This part keeps a survey boat's plastic transom from bending when the port drive hits a stone. It links two aluminium pieces inside the hull.

Datum: the middle of the forward face of an 8 mm backing plate, 78 wide and 44 high. It has threaded holes right through, on its centre line (M4) and 30 mm to either side (M6).

The other piece is a strip under the deck. Its underside is 260 mm forward, 62 up and 6 inboard of the datum, and falls 17 degrees toward the outside. An M6 screw comes down through it there, square to the face. Hull scatter moves the screw by up to 2.5 mm fore and aft and 0.8 mm across.

Worst load: 210 N m at the plate, which pulls the deck strip down. The cabin is damp. We need 120 a year.

The moment comes out at the deck screw as 210 N m / 0.26 m = 810 N. An upright web carries this best, so I cut one from 5 mm sheet and bend its top edge into a tab under the strip. 5052-H32 welds to the plate and takes the 6.5 mm inside bend.

The web stands 13 to 18 mm outboard of the datum, between the two rows of screws, with room for a weld on each side. It is 44 mm deep at the plate and 50 mm just ahead of it, then tapers with the moment to 16 mm at its tip. Bending stress stays near 90 to 103 MPa along it. At the plate it is 130 MPa, above the yield of softened metal beside a weld, so a full strike may leave a small set.

The tab is 36 mm long. Its 12 x 8 slot lets the M6 screw land 3 mm off fore and aft and 1 mm across. It lies 0.8 mm under the strip, which leaves room for the leaf of a clip nut.

The model, in build123d:

```python
"""Port knee. Carries the drive's moment from the backing plate to the deck strip, under the aft foot of a carrying handle, so that the transom's skin isn't bent. It is sized for 800 N on the drive's propeller guard: a stone met at 1 m/s.
x runs forward, y to port and z up, from the hull's origin; the brief's datum lies at (1, 253, 304)."""

import math
from build123d import *

HALF_BEAM = 310
WALL = 4
DECK_Z = 386
KNUCKLE_Z = 336
SHOULDER_W, TUMBLE_W, TUMBLE_SHARE = 88, 20, 0.58
PAD_T = 11
PAD_Z = 304
BACKING_T = 8
TRANSOM_PLATE = (78, 44, 6)
KNEE_T, KNEE_R, KNEE_Y, KNEE_TAB = 5, 6.5, 266, (36, 11)  # the tab's length, and its width beyond the screw
KNEE_HAUNCH, KNEE_WAIST, KNEE_TIP = (25, 337), (200, 325), 16  # the web deepens beside its weld, then tapers as the moment does
KNEE_SLOT = (12, 8)
CLIP_T = 0.8
HANDLE_X = 355
HANDLE_SPAN = 188
HANDLE_HOLES = [(x * HANDLE_SPAN / 2, 0) for x in (-1, 1)]
SHOULDER_SLOPE = math.degrees(math.atan2((1 - TUMBLE_SHARE) * (DECK_Z - KNUCKLE_Z), SHOULDER_W - TUMBLE_W))
HANDLE_ALONG = 30  # down the shoulder from the edge of the flat deck
SIDES = (1, -1)  # port, starboard


def polar(r, angle):
    return r * math.cos(math.radians(angle)), r * math.sin(math.radians(angle))


def outline(points, plane=Plane.XZ):
    """A face through the points. A third number bends the way to that point into an arc of that radius, clockwise if positive."""
    with BuildSketch(plane) as sketch:
        with BuildLine():
            for a, b in zip(points, points[1:] + points[:1]):
                RadiusArc(a[:2], b[:2], b[2]) if len(b) > 2 else Line(a[:2], b[:2])
        make_face()
    return sketch.sketch


HANDLES = [Pos(HANDLE_X, s * (HALF_BEAM - SHOULDER_W), DECK_Z) * Rot(-s * SHOULDER_SLOPE, 0, 0) * Pos(0, s * HANDLE_ALONG, 0) for s in SIDES]
HANDLE_FEET = [place * Pos(*at) for place in HANDLES for at in HANDLE_HOLES]
KNEE_SEATS = [foot * Pos(0, 0, -WALL - BACKING_T - CLIP_T) for foot in HANDLE_FEET[::2]]  # under the handles' strips, at their aft screws
KNEE_X, KNEE_SCREW, KNEE_BEND = WALL - PAD_T + BACKING_T, KNEE_SEATS[0].position, 90 - SHOULDER_SLOPE
KNEE_BEND_Y = KNEE_Y - KNEE_R + polar(KNEE_R, KNEE_BEND)[0]  # where the tab's underside turns into the bend
KNEE_REACH = (KNEE_BEND_Y - KNEE_SCREW.Y + polar(KNEE_T, KNEE_BEND)[0]) / math.sin(math.radians(KNEE_BEND))  # along the tab, from the bend to the screw
KNEE_TOP = KNEE_SCREW.Z - polar(KNEE_REACH, KNEE_BEND)[0] - polar(KNEE_R + KNEE_T, KNEE_BEND)[1]  # where the web turns into the bend
KNEE_TAB_XS = [KNEE_SCREW.X + s * KNEE_TAB[0] / 2 for s in (-1, 1)]
KNEE_WEB = [(KNEE_X, PAD_Z - TRANSOM_PLATE[1] / 2), KNEE_WAIST, (KNEE_TAB_XS[1], KNEE_TOP - KNEE_TIP), (KNEE_TAB_XS[1], KNEE_TOP), (KNEE_WAIST[0] - 20, KNEE_TOP), KNEE_HAUNCH,
            (KNEE_X, PAD_Z + TRANSOM_PLATE[1] / 2)]

with BuildPart() as knee:
    extrude(outline(KNEE_WEB, Plane.XZ.offset(-KNEE_Y)), KNEE_T, dir=(0, 1, 0))
    with BuildSketch(Plane.XY.offset(KNEE_TOP), mode=Mode.PRIVATE) as section:
        with Locations((KNEE_SCREW.X, KNEE_Y + KNEE_T / 2)):
            Rectangle(KNEE_TAB[0], KNEE_T)
    bend = Axis((0, KNEE_Y - KNEE_R, KNEE_TOP), (1, 0, 0))
    revolve(section.sketch, bend, KNEE_BEND)
    extrude(section.sketch.rotate(bend, KNEE_BEND), KNEE_REACH + KNEE_TAB[1])
    with BuildSketch(Plane(KNEE_SEATS[0])):
        SlotOverall(*KNEE_SLOT)
    extrude(amount=-KNEE_T, mode=Mode.SUBTRACT)

result = knee.part
```
